An ultrasonic atomizer block of 1.6 kg hangs inside a mist chamber, under water-based disinfectant that is mildly corrosive. Two of these pieces hold it, so 600 are needed a year. The block's top face must lie 84 mm below the underside of the chamber's cover, parallel to it, because the depth of liquid over the discs depends on that. The block has an M6 thread, 14 mm deep, at each end, 88 mm from its middle. The cover is 8 mm thick; an M6 countersunk screw, 16 mm long, comes down through it above each thread. The lowest 36 mm or so stands in the liquid. A knock on the robot can push the block sideways with 10 N.

The length is set by the job: 84 mm between the two faces, turned so that both pieces agree and the block hangs level. I make it from hexagon bar, 13 mm across flats, so that a spanner can tighten it into the block. Stainless 316 stands constant wetting with the disinfectant.

The lower end is an M6 stud, 12 mm long, which stays clear of the bottom of the 14 mm thread. A relief, 4.6 mm across and 2 mm long, lets the shoulder seat flat. The upper end is tapped M6, 14 mm deep; the cover's screw reaches 8 mm into it.

The weight is only 8 N a piece. The sideways 10 N acts about 97 mm below the cover and gives each upper screw 0.49 N m. Even without help from the hexagon's broad end face, that is about 45 MPa in the thread's core.

The part in FreeCAD (millimetres):

```python
"""Atomizer hanger. z = 0 is the shoulder that stands on the block's top face; the cover's underside is at z = 84."""

import math

import FreeCAD as App
import Part
from FreeCAD import Vector

PILLAR_AF = 13
PILLAR_STUD = 12
PILLAR_TAP = 14
RELIEF = (4.6, 2)  # thread relief
LEAD_IN = 0.6  # chamfer on the stud's tip
HANGER_L = 84
length = HANGER_L
stud = PILLAR_STUD

corner_r = PILLAR_AF / 2 / math.cos(math.radians(30))
corners = [
    Vector(corner_r * math.cos(math.radians(60 * i)), corner_r * math.sin(math.radians(60 * i)), 0)
    for i in range(6)
]
hexagon = Part.Face(Part.makePolygon(corners + corners[:1]))
part = hexagon.extrude(Vector(0, 0, length))

relief = Part.makeCylinder(RELIEF[0] / 2, RELIEF[1], Vector(0, 0, -RELIEF[1]))
thread = Part.makeCylinder(6 / 2, stud - RELIEF[1], Vector(0, 0, -stud))
tip = [e for e in thread.Edges if abs(e.CenterOfMass.z + stud) < 1e-4]
thread = thread.makeChamfer(LEAD_IN, tip)
part = part.multiFuse([relief, thread]).removeSplitter()

part = part.cut(Part.makeCylinder(6 / 2, PILLAR_TAP, Vector(0, 0, length - PILLAR_TAP)))

result = part
Part.show(result)
```
